The head of a ladybug floor toy closes the front of the body and carries two flapping wings and two antennae. 200,000 a year, for young children.

Datum: the seam with the belly, on the midplane over the steering axis; x to the rear, z up.
- Belly: sockets 4.85 across and 3 deep at x -28.7, y ±23. Screws ST2.2 come up through them and reach 6.5 past their floors.
- Nose, 21 across and 13.5 high, at x -44.2. Eyes, 14 across and 8.6 high, at x -44, y ±17.6. All stand on the belly.
- Wing hinges through x -13, y ±19.2, z 12.5, falling outward 36°. Tabs 10.5 wide, with pins 4 across and 2 long at each side. Stop each wing at 32°; 20 N at its tip gives 2.2 N·m.
- A bridge under the pins, screwed up at x -19, y ±7, z 12.5.
- Antennae 4.8 across at x -29, y ±15, z 17.3, upright at the root, then bowing to the rear, 21° outward of straight back as seen from above; 90 N pull on a cord inside, which is looped round a cross pin 1.5 across and 6 long. A lamp's two leads come down beside the cord.
- A dome begins at x -3.1.

Everything here hangs from one shell, so I mould it in ABS with a 1.5 mm wall and let bosses and blocks grow down from the crown.

The wing pins decide the inside. Their grooves are 4.2 mm wide and open below, so the pins enter from underneath, the bridge shuts them in, and the mould needs no slide. A bearing block stands on each side of each notch. A rib 2.2 mm thick backs the notch's front edge, which stops the wing. The blocks are cored against sinks, but only in front of the grooves: behind each groove 3.4 mm stays solid, over twice the shell's wall, and the rib too is thicker than the wall. The crown can show sinks at these places. Both take the force of the wing's stop, so I leave them thick; the mould needs a fine texture over the crown, which hides shallow sinks.

Two spigots of 4.6 mm enter the belly's sockets and take the screws. The openings for nose and eyes follow their domes with a 0.15 mm gap.

Each antenna sits in a socket 5 mm deep. Below it, a cross groove in the end of the boss holds the cord's pin, so a 90 N pull presses the pin into the plastic and spares the glue. The rear edge leans 2.5° so that the mould halves shut cleanly.

The part in CadQuery (millimetres):

```python
"""Head. Here z counts from the floor, so the seam with the belly lies at z 44; x and y are the brief's."""

from math import cos, radians, sin, tan
import cadquery as cq

WALL = 1.5
THIN = 1.2  # ribs and small housings
DRAFT = 1  # degrees, on walls
PIN_DRAFT = 0.6  # on bosses, ribs and cores
EDGE_LEAN = 2.5  # on the edges of openings, where a mould's halves shut on each other
SHELL_LEAN = 0.04  # the share by which a shell narrows over its height, for draft at its rim
PLAY = 0.2  # between mouldings that run on each other
SEAT = 0.1  # between mouldings that locate each other
LEAD_IN = 0.3
SCREW_L = 8
PILOT = 1.75
BOSS_D = 5
SPIGOT_D = 4.6
SEAM = 44  # where belly, head and dome meet
HEAD_X = -13
HEAD_H = 23.3
CHEEK = [(-33, 25.8), (-24, 29.8), (-13, 31.5), (-3, 27.2), (4, 15.5), (6.5, 0)]
HEAD_PLAN = [(-45.5, 0), (-44, 10), (-39.5, 19.5), *CHEEK]
NECK_X = -3.3  # the head's rear edge
NOSE_X, NOSE_R, NOSE_H = -44.2, 10.5, 13.5
EYE_X = -44
EYE_Y = 17.6
EYE_R = 7
EYE_H = 8.6
CAP_FULL = 2.2
ANTENNA_AT, ANTENNA_OUT = (-29, 15, 61.3), 21  # the root, and degrees outward from straight back
ANTENNA_SUNK, ANTENNA_BOSS_D, LEAD_HOLE = 5, 7.4, 3.5
STALK_D = 4.8
CORD_PIN_D = 1.5
HEAD_PIN_AT = ANTENNA_SUNK + WALL
HINGE_AT = (-13, 19.2, 56.5)
HINGE_TILT = 36
TAB_W = 10.5
HINGE_PIN_D = 4
HINGE_PIN_L = 2
NOTCH_FRONT, STOP_Z, BEARING_FRONTS, BEARING_BACK, GROOVE_END = -16.4, 61, (-26.5, -20.5), -7.5, 26.5
BEARING_CORES = [(-24.5, -17.2, 12.7, 14.3), (-18.9, -17.5, 24, 26.4)]  # x from, to, y from, to
BRIDGE_TOP = 56.5
BRIDGE_SCREW = (-19, 7)
HEAD_SCREW = (-28.7, 23)
SPIGOT_Z = 41


def both(x, y):
    """A place and its mirror image."""
    return [(x, y), (x, -y)]


def slope(degrees):
    return tan(radians(degrees))


def bodies(*parts):
    """Several bodies on one stack."""
    stack = cq.Workplane()
    for part in parts:
        stack.add(part)
    return stack


def rod(x, y, d, z0, z1):
    """An upright cylinder."""
    return cq.Solid.makeCylinder(d / 2, abs(z1 - z0), cq.Vector(x, y, min(z0, z1)))


def post(x, y, d, root, tip):
    """An upright boss or core pin, d across at its tip and drafted from there to its root."""
    length = abs(tip - root)
    return cq.Solid.makeCone(d / 2 + length * slope(PIN_DRAFT), d / 2, length, cq.Vector(x, y, root), cq.Vector(0, 0, tip - root))


def pilot(x, y, mouth, depth, d=PILOT):
    """A drafted hole with a lead-in, for a tapping screw."""
    at = cq.Vector(x, y, mouth)
    hole = cq.Solid.makeCone(d / 2, d / 2 - depth * slope(PIN_DRAFT), depth, at)
    return hole.fuse(cq.Solid.makeCone(d / 2 + LEAD_IN, d / 2 - 0.1, LEAD_IN + 0.1, at))


def rib(x0, x1, y0, y1, root, tip, radius=0, draft=PIN_DRAFT):
    """An upright rib, block or pocket with these sides at its tip, drafted from there to its root."""
    grow = abs(tip - root) * slope(draft)
    outline = cq.Sketch().rect(abs(x1 - x0) + 2 * grow, abs(y1 - y0) + 2 * grow)
    if radius:
        outline = outline.vertices().fillet(radius + grow).reset()
    plane = cq.Plane(((x0 + x1) / 2, (y0 + y1) / 2, root), (1, 0, 0), (0, 0, tip - root))
    return cq.Workplane(plane).placeSketch(outline).extrude(abs(tip - root), taper=draft)


def prism(points, plane, start, end):
    """A polygon on a plane, drawn out along the plane's normal."""
    return cq.Workplane(plane).workplane(offset=start).polyline(points).close().extrude(end - start)


def arch(full, steps, last):
    """Shares of width and height along a quarter section; full: 2 an ellipse, 3 nearly square."""
    turns = [radians(last * k / steps) for k in range(steps + 1)]
    sizes = [(cos(t) ** full + sin(t) ** full) ** (-1 / full) for t in turns]
    return [(s * cos(t) * (1 - SHELL_LEAN * s * sin(t)), s * sin(t)) for s, t in zip(sizes, turns)]


def dome(plan, crown, base, height, full=2, inset=0):
    """A smooth body lofted through copies of a plan that shrink toward its crown. An inset one is the room inside, and runs past the base."""
    half = cq.Edge.makeSpline([cq.Vector(x, y) for x, y in plan], [cq.Vector(0, 1), cq.Vector(0, -1)], scale=False)
    rim = [half.positionAt(k / 16) + half.tangentAt(k / 16).cross(cq.Vector(0, 0, 1)) * inset for k in range(17)]
    rows = arch(full, 13, 87.5)
    if inset > 0:
        rows = [(1 + SHELL_LEAN * rows[1][1], -rows[1][1]), *rows]
    sections = []
    for wide, high in rows:
        z = base + high * (height - inset)
        sides = [[cq.Vector(crown + (p.x - crown) * wide, side * p.y * wide, z) for p in rim[::side]] for side in (1, -1)]
        step = (sides[0][1] - sides[0][0]).Length
        sections.append(cq.Wire.assembleEdges([
            cq.Edge.makeSpline(points, [cq.Vector(0, side * step), cq.Vector(0, -side * step)], parameters=list(range(17)), scale=False)
            for points, side in zip(sides, (1, -1))]))
    return cq.Workplane(obj=cq.Solid.makeLoft(sections))


def cap(radius, height, inset):
    """A round dome on z = 0 that runs past its base."""
    radius, height = radius - inset, height - inset
    points = [(wide * radius, high * height) for wide, high in arch(CAP_FULL, 8, 90)]
    lean = SHELL_LEAN * radius / height
    return (
        cq.Workplane("XZ")
        .spline(points, tangents=[(-lean, 1), (-1, 0)])
        .lineTo(0, -1)
        .lineTo(radius + lean, -1)
        .close()
        .revolve(360, (0, 0, 0), (0, 1, 0))
    )


def hinge_plane(side):
    """A wing's frame: y along its hinge, z the way it leaves its mould. side: -1 left, 1 right."""
    x, y, z = HINGE_AT
    return cq.Plane((x, side * y, z), (1, 0, 0), (0, side * sin(radians(HINGE_TILT)), cos(radians(HINGE_TILT))))


def by_hinge(along, out):
    """(y, z) of a point that lies so far up the right hinge's axis, and so far out from it."""
    point = hinge_plane(1).toWorldCoords((0, -along, out))
    return point.y, point.z


def cross_hole(z, length):
    """For a pin of the antenna's cord, along y."""
    return cq.Solid.makeCylinder(CORD_PIN_D / 2 + SEAT / 4, length, cq.Vector(0, -length / 2, z), cq.Vector(0, 1, 0))


def antenna_root(side):
    """Where an antenna leaves the head, upright; x is the way it leans."""
    x, y, z = ANTENNA_AT
    return cq.Location(cq.Vector(x, side * y, z), cq.Vector(0, 0, 1), side * ANTENNA_OUT)


def behind_neck(lean):
    """All behind the head's rear edge."""
    return prism([(NECK_X - lean * 10, SEAM - 10), (120, SEAM - 10), (120, SEAM + 50), (NECK_X + lean * 50, SEAM + 50)], "XZ", -70, 70)


def face_seats(gap=1.5 * SEAT):
    """Where nose and eyes stand in the head."""
    return [cap(NOSE_R, NOSE_H, -gap).translate((NOSE_X, 0, SEAM)),
            *[cap(EYE_R, EYE_H, -gap).translate((x, y, SEAM)) for x, y in both(EYE_X, EYE_Y)]]


def wing_notch(side):
    """Its front wall stops the wing. It is drafted downward under the notch's overhanging side, and upward over the other."""
    half, (_, y, _), lean = TAB_W / 2 + PLAY, HINGE_AT, 20 * slope(PIN_DRAFT + 0.2)
    outline = [by_hinge(along, out) for along, out in ((-half, -8), (half, -8), (half, 12), (-half, 12))]
    lower, upper = (
        prism([(NOTCH_FRONT + way * lean, STOP_Z - 20), (10, STOP_Z - 20), (10, STOP_Z + 20), (NOTCH_FRONT - way * lean, STOP_Z + 20)],
              "XZ", -side * y, -side * (y + way * 20))
        for way in (1, -1))
    return lower.union(upper).intersect(prism([(side * y, z) for y, z in outline], "YZ", NOTCH_FRONT - 1, 10))


def pin_groove(side):
    """The seat of a wing's two pins, open below."""
    frame = hinge_plane(side)
    start = frame.origin - frame.yDir * (side * (TAB_W / 2 + HINGE_PIN_L + PLAY))
    width = HINGE_PIN_D + 2 * SEAT
    end = cq.Plane((0, side * GROOVE_END, HINGE_AT[2] - HINGE_PIN_D / 2), (1, 0, 0), (0, -side, -slope(DRAFT)))
    return (
        cq.Workplane(cq.Plane(start, (1, 0, 0), frame.yDir))
        .center(0, 1.5)
        .slot2D(3 + width, width, 90)
        .extrude(side * 2 * TAB_W)
        .intersect(cq.Workplane(end).box(200, 200, 200, centered=(True, True, False)))
    )


def antenna_socket(side):
    """Under it lies the seat of the cord's pin."""
    x, y, z = ANTENNA_AT
    seat = cross_hole(-HEAD_PIN_AT, ANTENNA_BOSS_D + 0.6).moved(antenna_root(side))
    return post(x, side * y, STALK_D + SEAT / 2, z + 5, z - ANTENNA_SUNK).fuse(rod(x, side * y, LEAD_HOLE, z - HEAD_PIN_AT, z), seat)


top, groove = SEAM + HEAD_H + 1, HINGE_PIN_D / 2 + SEAT
near, far = TAB_W / 2 + PLAY, TAB_W / 2 + HINGE_PIN_L + PLAY

# the room inside, less all that hangs in it
room = dome(HEAD_PLAN, HEAD_X, SEAM, HEAD_H, 2, WALL)
for side in (1, -1):
    x, y = HEAD_SCREW
    hanging = [post(x, side * y, BOSS_D, top, SPIGOT_Z), rib(x - 2.2, x + 1.2, side * y, side * (y + 8), top, SPIGOT_Z),
               post(BRIDGE_SCREW[0], side * BRIDGE_SCREW[1], BOSS_D, top, BRIDGE_TOP),
               post(ANTENNA_AT[0], side * ANTENNA_AT[1], ANTENNA_BOSS_D, top, ANTENNA_AT[2] - HEAD_PIN_AT)]
    cores = bodies(*[rib(x0, x1, side * y0, side * y1, SEAM, top, 0.5) for x0, x1, y0, y1 in BEARING_CORES])
    above_hinge = cq.Workplane(hinge_plane(side)).workplane(offset=-groove).box(200, 200, 200, centered=(True, True, False))
    # A frame round the wing's notch: a bearing block each side, and a rib under the edge that stops the wing
    for x0, x1, start, end in ((BEARING_FRONTS[0], BEARING_BACK, near - 3.4, far + THIN), (BEARING_FRONTS[1], BEARING_BACK, 1 - near, -far - 6), (NOTCH_FRONT - 2.2, NOTCH_FRONT + 0.3, near, -near)):
        y0, y1 = (side * by_hinge(along, -groove)[0] for along in (start, end))
        hanging.append(rib(x0, x1, y0, y1, top, SEAM).intersect(above_hinge).cut(cores))
    room = room.cut(bodies(*hanging))

head = (
    dome(HEAD_PLAN, HEAD_X, SEAM, HEAD_H)
    .cut(room)
    .union(bodies(*[post(x, y, SPIGOT_D, SEAM, SPIGOT_Z) for x, y in both(*HEAD_SCREW)]))
    .cut(bodies(behind_neck(-slope(EDGE_LEAN)), *face_seats()))
    .cut(bodies(*[cut(side) for cut in (wing_notch, pin_groove, antenna_socket) for side in (1, -1)]))
    .cut(bodies(*[pilot(x, y, SPIGOT_Z, SCREW_L + 2.5) for x, y in both(*HEAD_SCREW)]))
    .cut(bodies(*[pilot(x, y, BRIDGE_TOP, SCREW_L - 1) for x, y in both(*BRIDGE_SCREW)]))
)

result = head
```
